Electronics of an underwater vehicle ride in a dry cylinder at 300 m, where the sea presses with 3 MPa from all sides. Please design its body.

Measured from each end face: a cap enters 26 mm deep on a 192 mm spigot, with O-rings of 4 mm cord at 9 and 18 mm. Six M6 screws on a 103.5 mm radius hold it and reach 13 mm into your part. The end faces are 480 mm apart. The tray inside has a ring 188 mm across, which slides through from one end. Outside, two clamps grip a 220 mm diameter, 215 mm either side of the middle.

Seals must survive repeated opening on a bench. Fresh and sea water outside, dry air inside. Ten a year.

I turn it from 6061 tube, 220 mm outside and 190 mm in the bore, which lets the 188 mm ring through.

The pressure doesn't set the wall. At the thinner ends the hoop stress is about 3 × 110 / 14 = 24 MPa. Buckling of a long tube would need 69,000 / 3.56 × (15 / 102.5)³ = 61 MPa of pressure. The screws set it: an M6 thread on a 103.5 mm radius leaves 4.5 mm of metal inside and 3.5 mm outside.

Each end has a land of 192 mm, 28 mm deep. It is 2 mm wider than the bore, so the O-rings run only on this finished surface. The mouth opens by 3 mm over the first 4 mm, about 20°, and squeezes the rings in gently. Threads are 16 mm deep for the screws' 13 mm.

Both ends are alike, so either cap fits either end. Black anodising protects the outside.

CAD program (build123d, mm):

```python
"""Housing tube. Its axis is z and its middle the origin, so the end faces lie at z = -240 and 240."""

import math
from build123d import *

UP = Vector(0, 0, 1)
BOTH = (-1, 1)  # the tube's two ends
PITCH = {3: 0.5, 4: 0.7, 5: 0.8, 6: 1, 8: 1.25, 10: 1.5, 12: 1.75}  # ISO coarse threads
TUBE_D = 220
TUBE_BORE = 190
TUBE_L = 480
LAND_D = 192
LAND_L = 28
CAP_SCREW_R = 103.5
CAP_SCREWS = 6


def at(point, way=UP, x=None):
    """A place whose z points along way."""
    return Plane(origin=Vector(point), z_dir=way, x_dir=x).location


def ring_of(radius, count, z=0, start=0):
    return [polar(radius, start + k * 360 / count, z) for k in range(count)]


def polar(radius, angle, z=0):
    return Vector(radius * math.cos(math.radians(angle)), radius * math.sin(math.radians(angle)), z)


def outline(*points):
    """A sketch through (x, y) corners; a third number rounds that corner."""
    with BuildSketch() as sketch:
        Polygon(*[p[:2] for p in points], align=None)
        for p in points:
            if len(p) == 3:
                fillet(sketch.vertices().sort_by_distance((*p[:2], 0))[0], p[2])
    return sketch.sketch


def turned(*points):
    """Revolves (radius, z) corners about z."""
    revolve(Plane.XZ * outline(*points), Axis.Z)


def boss(spots, d, length, way=UP, mode=Mode.ADD):
    with Locations(*[at(p, way) for p in spots]):
        Cylinder(d / 2, length, align=(Align.CENTER, Align.CENTER, Align.MIN), mode=mode)


def holes(spots, d, depth, way=UP):
    """Holes that open toward way."""
    boss(spots, d, depth, -way, Mode.SUBTRACT)


def tapped(spots, d, depth, way=UP):
    """Blind threads, drilled three pitches deeper."""
    holes(spots, d, depth, way)
    holes(spots, d - PITCH[d], depth + 3 * PITCH[d], way)


CAP_BOLTS = ring_of(CAP_SCREW_R, CAP_SCREWS)

r, end = TUBE_D / 2, TUBE_L / 2
half = [(r, end - 1), (r - 1, end), (LAND_D / 2 + 1.5, end), (LAND_D / 2, end - 4), (LAND_D / 2, end - LAND_L), (TUBE_BORE / 2, end - LAND_L - 2)]
with BuildPart() as part:
    turned(*half, *[(x, -z) for x, z in reversed(half)])
    for i in BOTH:
        tapped([p + UP * i * end for p in CAP_BOLTS], 6, 16, UP * i)

result = part.part
```
